We need 100,000 wheels a year to turn the lower rotor of a coaxial toy helicopter, each driven 8:1 by a seven-tooth pinion of module 0.4, 20° and profile shift +0.65 (tip 3.96 mm, root 2.0 mm) at 12.7 mm centres. Taking z = 0 at the knurled end of the rotor's 2.96 mm steel tube, which comes from above, the wheel also holds a knurled brass bush, 3.6 mm outside and 1.6 mm long, directly under the tube; the pinion spans z = -0.8 to 2.2, a second pinion ends at z = -0.8, a fixed 5 mm thrust flange faces down at z = 3.5, and another gear's hub ends at z = -1.8. Stall torque is 13 mN m, and up to 0.63 N of lift pushes the wheel against the flange at 3,300 rpm.

Eight times seven gives 56 teeth, and 12.7 mm centres leave a profile shift of -0.4. The 23.2 mm tip diameter makes long teeth, which keep the contact ratio at 1.1 with so small a pinion.

Stall puts 13 / 11.2 = 1.2 N on the teeth, so a face of 1.5 mm is ample. It lies between z = 0 and 1.5, clear of the second pinion. The web is 0.9 mm, with six round holes.

One 6.2 mm hub does three jobs. Upward it grips the tube in a 2.89 mm bore, 3.2 mm deep. Downward it holds the bush in a 3.55 mm bore, so tube and bush share one axis and meet at z = 0. Its top face, at z = 3.2, runs against the thrust flange with 0.3 mm of play.

Injection-moulded acetal gives low friction at both teeth and thrust face. Lead-ins start both presses straight.

CAD program (build123d, mm):

```python
"""Tube gear."""

import functools
from math import acos, cos, degrees, radians, sin, tan
from build123d import *

BORE_DRAFT = 0.6
LEAD_IN = 0.3
PRESS, GRIP_L = 0.07, 6  # interference of metal in a moulded seat, and the most of its length that is straight
SMALL_PRESS = 0.05  # interference of the brass bush, into whose knurl the acetal settles
MODULE, PRESSURE_ANGLE, BACKLASH = 0.4, 20, 0.07
GEAR_TEETH, GEAR_SHIFT, GEAR_D, GEAR_ROOT_D, GEAR_W = 56, -0.4, 23.2, 21.1, 1.5
NECK_R, NECK_HALF, ROOT_HALF = 1.2, 16.8, 20.5  # half angles of a pinion's tooth where the wheel's tips swing past it
GEAR_RIM_D, GEAR_WEB, GEAR_HOLES, GEAR_HOLE_R, GEAR_HOLE_D = 18.4, 0.9, 6, 6, 3.6
UPPER_HUB_D, UPPER_HUB = 6.2, (-1.5, 3.2)
TOOTH = 360 / GEAR_TEETH
PLAY = 0.04  # in the bushes
TUBE_BORE = 3
TUBE_D = TUBE_BORE - PLAY
GUIDE_D = 3.6
UP = (Align.CENTER, Align.CENTER, Align.MIN)
BORE_SLOPE = tan(radians(BORE_DRAFT))


def polar(r, angle):
    return r * cos(radians(angle)), r * sin(radians(angle))


def turned(*points, axis=Axis.Z):
    """A solid of revolution from its half section in the XZ plane."""
    with BuildPart() as body:
        with BuildSketch(Plane.XZ):
            Polygon(*points, align=None)
        revolve(axis=axis)
    return body.part


def seat(d, z0, z1):
    """A bore from its mouth at z0 to z1, with a lead-in; a deep one is drafted ahead of the length that grips."""
    way, drafted = (1 if z1 > z0 else -1), abs(z1 - z0) - LEAD_IN - GRIP_L
    r = d / 2 + max(drafted, 0) * BORE_SLOPE
    knee = [(d / 2, z1 - way * GRIP_L)] if drafted > 0 else []
    return turned((0, z0), (r + LEAD_IN / 2, z0), (r, z0 + way * LEAD_IN), *knee, (d / 2, z1), (0, z1))


def gear_outline(teeth, shift, tip_d, root_d, backlash=0):
    """Involute teeth with a tooth on +x; under the base circle they are necked."""
    pitch = MODULE * teeth / 2
    base, root, tip = pitch * cos(radians(PRESSURE_ANGLE)), root_d / 2, tip_d / 2
    thick = MODULE * (radians(90) + 2 * shift * tan(radians(PRESSURE_ANGLE))) - backlash
    involute = lambda r: tan(acos(base / r)) - acos(base / r)
    half = lambda r: degrees(thick / (2 * pitch) + involute(pitch) - involute(r)) if r > base else ROOT_HALF
    foot = max(root, base + 0.01)
    radii = [foot + (tip - foot) * f for f in (0, 0.2, 0.55, 1)]
    with BuildSketch() as wheel:
        with BuildLine():
            for k in range(teeth):
                at = k * 360 / teeth
                for side in (-1, 1):
                    Spline(*[polar(r, at + side * half(r)) for r in radii])
                    if foot > root:
                        ThreePointArc(polar(root, at + side * half(root)), polar(NECK_R, at + side * NECK_HALF), polar(foot, at + side * half(foot)))
                CenterArc((0, 0), tip, at - half(tip), 2 * half(tip))
                CenterArc((0, 0), root, at + half(root), 360 / teeth - 2 * half(root))
        make_face()
    return wheel.sketch


@functools.cache
def main_gear():
    outline, recess = gear_outline(GEAR_TEETH, GEAR_SHIFT, GEAR_D, GEAR_ROOT_D, BACKLASH), (GEAR_W - GEAR_WEB) / 2
    with BuildPart() as gear:
        extrude(outline.rotate(Axis.Z, TOOTH / 2), amount=GEAR_W, dir=(0, 0, 1))
        with Locations((0, 0, 0), (0, 0, GEAR_W)):
            Cylinder(GEAR_RIM_D / 2, 2 * recess, mode=Mode.SUBTRACT)
        with PolarLocations(GEAR_HOLE_R, GEAR_HOLES):
            Hole(GEAR_HOLE_D / 2)
    return gear.part


@functools.cache
def make_tube_gear():
    low, high = UPPER_HUB
    with BuildPart() as gear:
        add(main_gear())
        with Locations((0, 0, low)):
            Cylinder(UPPER_HUB_D / 2, high - low, align=UP)
        add([seat(TUBE_D - PRESS, high, 0), seat(GUIDE_D - SMALL_PRESS, low, 0)], mode=Mode.SUBTRACT)
    return gear.part


result = make_tube_gear()
```
